Each landing leg of a 17 kg drone meets the hull through this part.

- Datum: midway between two level M4 cross bolts, 21 mm apart, in a bracket under the hull.
- The bracket's channel is 18.1 mm wide. Its roof lies 7 mm above the bolts' axes, and its cheeks end 6.5 mm below them.
- The leg is a carbon tube, 23 mm outside. Its axis passes through the datum and runs down and outward, 21.5° from upright, in the plane square to the bolts. Its upper end stands 13.4 mm down that axis.
- A hard landing pushes 255 N upward at the skid, 441 mm down the leg.
- A damaged leg must be replaceable with hand tools, and it must be plain to see that the new one is fully home.
- Outdoor use, wet grass. Yearly need: 200.

The landing load makes 255 N × 0.162 m = 41 N m at the bolts, a couple of about 2 kN on each over their 21 mm spacing. That calls for metal, so the part is aluminium 6061, bored for the tube and milled all round, as the pinch lug keeps a lathe tool off the barrel, then slit and anodised.

The head is 18 mm thick, a sliding fit in the channel. It is rounded to 6 mm about each bolt, which leaves 1 mm under the roof.

The barrel is 26 mm outside with a 23.1 mm bore, 31 mm deep. Where the tube ends, its ring carries 40 N m at about 61 MPa.

Glue would make the leg permanent. Instead a 1.5 mm saw slit and two M3 screws pinch the barrel on the tube, with clearance in one jaw and thread in the other. Windows 14 × 10 mm on both sides show a tube that stops more than about 1 mm short. They lie near the bending's neutral axis, so they cost little strength.

The model, in CadQuery:

```python
"""Leg socket.

The origin is the brief's datum, but z runs up the leg's axis, 21.5 degrees from upright.
x points outward, and y runs along the bolts.
"""

import math
import cadquery as cq

CLEAR = {2.5: 2.9, 3: 3.4, 4: 4.5}
LEAD_IN = 0.4
TUBE_PLAY = 0.1
SLIT_W = 1.5
SLIT_SAW = 40
LEG_D = 23
LEG_ANGLE = 21.5
LEG_BOLT_PITCH = 21
LEG_BOLT_HOLE = 4.2
HEAD_T, HEAD_R, HEAD_FOOT = 18, 6, -11
LEG_SOCKET_D, LEG_SOCKET_END, LEG_STOP = 26, -44, -13
LEG_WINDOW, LEG_WINDOW_Z = (14, 10), -21.5
LEG_LUG_W, LEG_LUG_X, LEG_LUG_L, LEG_LUG_BLEND = 11, -22, 14, 3.5
LEG_PINCH_X, LEG_PINCH_Z, LEG_SLIT_END = -17.8, (-40.5, -33.5), (-29.5, -31)
LEG_BOLTS = [(s * LEG_BOLT_PITCH / 2 * math.cos(math.radians(LEG_ANGLE)), -s * LEG_BOLT_PITCH / 2 * math.sin(math.radians(LEG_ANGLE))) for s in (-1, 1)]
ACROSS = "XZ"  # its sketches are (x, z); it faces -y


def polar(r, angle):
    return r * math.cos(math.radians(angle)), r * math.sin(math.radians(angle))


def seat(z, d, depth):
    """A bore with a lead-in."""
    lead_in = cq.Solid.makeCone(d / 2 + LEAD_IN, d / 2, LEAD_IN, pnt=cq.Vector(0, 0, z))
    return cq.Workplane("XY", origin=(0, 0, z)).circle(d / 2).extrude(depth).union(cq.Workplane(obj=lead_in))


def barrel_and_lug(z, length, d, lug_w, lug_end, blend, corner):
    """A clamp's section, with its lug toward -x."""
    return (
        cq.Workplane("XY", origin=(0, 0, z))
        .circle(d / 2)
        .extrude(length)
        .moveTo(lug_end / 2, 0)
        .rect(-lug_end, lug_w)
        .extrude(length)
        .edges("|Z")
        .edges(">>X[1]")
        .fillet(blend)
        .edges("|Z")
        .edges("<X")
        .fillet(corner)
    )


def tangent_point(start, centre, radius, side):
    toward = math.degrees(math.atan2(start[1] - centre[1], start[0] - centre[0]))
    x, y = polar(radius, toward + side * math.degrees(math.acos(radius / math.dist(start, centre))))
    return centre[0] + x, centre[1] + y


def socket_head():
    """Round ends about both bolts, drawn down to the barrel."""
    (inner, outer), feet = LEG_BOLTS, [(s * LEG_SOCKET_D / 2, HEAD_FOOT) for s in (-1, 1)]
    rise = polar(HEAD_R, 90 - LEG_ANGLE)
    tops = [(x + rise[0], z + rise[1]) for x, z in LEG_BOLTS]
    flanks = tangent_point(feet[0], inner, HEAD_R, -1), tangent_point(feet[1], outer, HEAD_R, 1)
    return (
        cq.Workplane(ACROSS)
        .moveTo(*flanks[0])
        .lineTo(*feet[0])
        .lineTo(*feet[1])
        .lineTo(*flanks[1])
        .radiusArc(tops[1], -HEAD_R)
        .lineTo(*tops[0])
        .radiusArc(flanks[0], -HEAD_R)
        .close()
        .pushPoints(LEG_BOLTS)
        .circle(LEG_BOLT_HOLE / 2)
        .extrude(HEAD_T / 2, both=True)
    )


barrel = (
    cq.Workplane("XY", origin=(0, 0, LEG_SOCKET_END))
    .circle(LEG_SOCKET_D / 2)
    .extrude(HEAD_FOOT - LEG_SOCKET_END)
)
clamp = barrel_and_lug(LEG_SOCKET_END, LEG_LUG_L, LEG_SOCKET_D, LEG_LUG_W, LEG_LUG_X, LEG_LUG_BLEND, 1)
window = (
    cq.Workplane(ACROSS)
    .center(0, LEG_WINDOW_Z)
    .slot2D(*LEG_WINDOW, 90)
    .extrude(LEG_SOCKET_D, both=True)
)
slit = (
    cq.Workplane(ACROSS)
    .center(LEG_SLIT_END[0], LEG_SOCKET_END)
    .slot2D(2 * (LEG_SLIT_END[1] - LEG_SOCKET_END) + SLIT_SAW, SLIT_SAW, 90)
    .extrude(SLIT_W / 2, both=True)
)

part = (
    barrel.union(socket_head())
    .union(clamp)
    .cut(seat(LEG_SOCKET_END, LEG_D + TUBE_PLAY, LEG_STOP - LEG_SOCKET_END))
    .cut(window)
    .cut(slit)
)

# Clearance through the near jaw, thread through the far one.
result = (
    part.copyWorkplane(cq.Workplane(ACROSS, origin=(0, -LEG_LUG_W / 2, 0)))
    .pushPoints([(LEG_PINCH_X, z) for z in LEG_PINCH_Z])
    .cboreHole(3, CLEAR[3], LEG_LUG_W / 2, LEG_LUG_W)
)
```
